This is the middle of a closed servo motor's frame. Stations run back from the motor's mounting face, along its axis.

- Holds a steel stator, 171.22 ± 0.06 mm across, from station 29 to 134, against 87.53 N m, and sheds about 250 W. It may reach 90 °C.
- Shields close it at stations 24.5 and 145. Their finished spigots are 167.92 mm across and 4 long in front, 171.92 and 10 behind, each with a 1.5 mm O-ring.
- Each shield brings four M8 screws, at (77.5, 52) from the axis and its three quarter turns.
- M12 bolts with 18 mm heads, on a 200 mm circle at 45°, need access from behind.
- A socket pedestal sits on the flat top, 90 mm above the axis, centred at station 120: four M4 screws, 31 mm apart along and 62 across.
- Three leads with 10 mm lugs pass inside under it, behind station 127. The rear spigot is notched for them at the top, 44° wide and as far as station 141.
- Outside: 180 mm square. Splashed with coolant. 6,000 a year.

The section can stay constant from end to end, so I extrude it in 6063-T6 and saw it to 120.5 mm. It is a cross: the corner recesses make room for the bolt heads and leave 4.5 mm of wall round the stator, as do the flats. Twelve side grooves add surface for cooling; those nearest the middle of each side thin the wall to 3.9 mm.

The bore is 170.96 H7. That gives 0.26 mm of grip on the stator, which goes in with the housing hot, down to a step at station 29. The grip stretches the ends too, so the spigot seats and O-ring grooves are cut 0.17 mm small.

Heat sets the bore's size. At 90 °C the aluminium outgrows the steel by 0.14 mm, but in a bore of 171 H7 the smallest stator could start with only 0.12 mm, so it could turn and tear its leads. In this one it starts with at least 0.16 mm. That leaves 0.02 mm when hot, which holds over 200 N m at a friction of 0.15. The largest stator has up to 0.32 mm of grip, and still goes in freely with the housing at 160 °C, which opens the bore by 0.56 mm.

The lead window is 13 × 44 mm, from station 128 to 141. It opens only the last 6 mm of the wall round the stator. The M4 holes lie where the wall is about 10 mm thick, so they end blind and cannot leak. The M8 threads are 17 mm deep.

The part in FreeCAD (millimetres):

```python
"""Housing. As it leaves the lathe: the shields' spigots have their play once the stator is shrunk in."""

import math
import FreeCAD as App
import Part
from FreeCAD import Vector

FRAME = 180
ARM = 61                            # half width of the four arms of the cross section
ARM_BEVEL, ARM_BLEND = (5, 3), 3    # along and into the flat; both edges are rounded
RECESS_R = 9                        # corner recess, room for the head of an M12 bolt
TIE_AT = (77.5, 52)                 # one of the four M8 screws of each shield
TIE_THREAD, TIE_DRILL = 17, 21      # depths in the housing
HOUSING_Z = (24.5, 145)
GROOVES, GROOVE_W, GROOVE_DEPTH = (31, 38.5, 46), 5.4, 5.5
SPIGOT_D, SPIGOT_L = (168, 172), (4, 10)    # front and rear; the stator lies between the front seat's step and the rear spigot
SEAT_OPENS = 0.17                   # the stator's shrink fit opens the spigot seats and O-ring grooves to their size
ORING_GROOVE = (1.2, 2)
POWER_Z = 120
FOOT_SCREWS = (31, 62)
FOOT_THREAD, FOOT_DRILL = 7.3, 8.4
WINDOW_Z, WINDOW_W, WINDOW_R = (128, 141), 44, 5.5      # lead window; it is short, so that the wall round the stator stays closed but for the last 6 mm
SHEET, SHEETS = 0.5, 210
STACK = SHEET * SHEETS
STACK_Z = (29, 29 + STACK)
STATOR_D = 170.96                   # the stator's seat, H7: even the smallest stator, 171.16, stays tight at 90 C

X, Y, Z = Vector(1, 0, 0), Vector(0, 1, 0), Vector(0, 0, 1)


def polar(radius, degrees):
    return radius * math.cos(math.radians(degrees)), radius * math.sin(math.radians(degrees))


def turned(point, degrees):
    c, s = polar(1, degrees)
    return point[0] * c - point[1] * s, point[0] * s + point[1] * c


def slope(depth, degrees):
    return depth * math.tan(math.radians(degrees))


def polygon(points):
    return Part.Face(Part.makePolygon(points + points[:1]))


def section(*points):
    """Half of a round piece's section, as radius and station."""
    return polygon([Vector(r, 0, z) for r, z in points])


def edges_along(shape, axis):
    return [e for e in shape.Edges if abs(e.tangentAt(e.FirstParameter).dot(axis)) > 0.999]


QUARTERS = (0, 90, 180, 270)
TIES = [turned(TIE_AT, a) for a in QUARTERS]
FOOT_HOLES = [(sx * FOOT_SCREWS[0] / 2, sy * FOOT_SCREWS[1] / 2) for sx, sy in ((1, 1), (-1, 1), (-1, -1), (1, -1))]


def cross_section():
    """The frame's cross: four bevelled arms, with a recess behind each mounting hole."""
    flat, (along, into) = FRAME / 2, ARM_BEVEL
    front, rear = HOUSING_Z
    quarter = [(flat, ARM - along), (flat - into, ARM), (ARM, ARM), (ARM, flat - into), (ARM - along, flat)]
    corners = [turned(p, a) for a in QUARTERS for p in quarter]
    cross = polygon([Vector(x, y, front) for x, y in corners]).extrude(Z * (rear - front))
    # the recess corners lie nearer to the axis than the flats' half width, all others farther
    cross = cross.makeFillet(ARM_BLEND, [e for e in edges_along(cross, Z)
                                         if math.hypot(e.CenterOfMass.x, e.CenterOfMass.y) > flat])
    return cross.makeFillet(RECESS_R, [e for e in edges_along(cross, Z)
                                       if math.hypot(e.CenterOfMass.x, e.CenterOfMass.y) < flat])


def housing_profile():
    """The extruded section, without its bore."""
    front, rear = HOUSING_Z
    groove = Part.makeBox(2 * GROOVE_DEPTH, GROOVE_W, rear - front, Vector(-GROOVE_DEPTH, -GROOVE_W / 2, front))
    groove = groove.makeFillet(1, edges_along(groove, Z))
    return cross_section().cut([groove.translated(Vector(side * FRAME / 2, up * z, 0))
                                for side in (1, -1) for up in (1, -1) for z in GROOVES])


def housing_bore():
    """From the rear: O-ring groove, spigot seat, lead-in, stator seat H7, shoulder, front spigot seat, O-ring groove."""
    (front, rear), (depth, width) = HOUSING_Z, ORING_GROOVE
    (small, large), seat, lead_in = ((d - SEAT_OPENS) / 2 for d in SPIGOT_D), STATOR_D / 2, rear - SPIGOT_L[1]
    return [(large + depth + 0.3, rear), (large + depth, rear - 0.3), (large + depth, rear - width), (large + 0.3, rear - width), (large, rear - width - 0.3), (large, lead_in),
            (seat, STACK_Z[1]), (seat, STACK_Z[0]), (small, STACK_Z[0]), (small, front + width), (small + depth, front + width), (small + depth, front + 0.3), (small + depth + 0.3, front)]


def tapped_hole(d, thread, drill, core):
    """A blind tapped hole that goes down from the origin: thread, core hole and drill point."""
    half = section((0, 0), (d / 2, 0), (d / 2, -thread), (core / 2, -thread), (core / 2, -drill), (0, -drill - slope(core / 2, 20)))
    return half.revolve(Vector(), Z, 360)


front, rear = HOUSING_Z
tie_hole, foot_hole = tapped_hole(8, TIE_THREAD, TIE_DRILL, 6.8), tapped_hole(4, FOOT_THREAD, FOOT_DRILL, 3.3)

housing = housing_profile()
housing = housing.cut(section((0, rear), *housing_bore(), (0, front)).revolve(Vector(), Z, 360))

front_hole = tie_hole.rotated(Vector(), X, 180)
housing = housing.cut([tie_hole.translated(Vector(x, y, rear)) for x, y in TIES]
                      + [front_hole.translated(Vector(x, y, front)) for x, y in TIES])

window = Part.makeBox(WINDOW_W, 10, WINDOW_Z[1] - WINDOW_Z[0], Vector(-WINDOW_W / 2, FRAME / 2 - 10, WINDOW_Z[0]))
housing = housing.cut(window.makeFillet(WINDOW_R, edges_along(window, Y)))

top_hole = foot_hole.rotated(Vector(), X, -90)
housing = housing.cut([top_hole.translated(Vector(y, FRAME / 2, POWER_Z + x)) for x, y in FOOT_HOLES])

result = housing
Part.show(result)
```
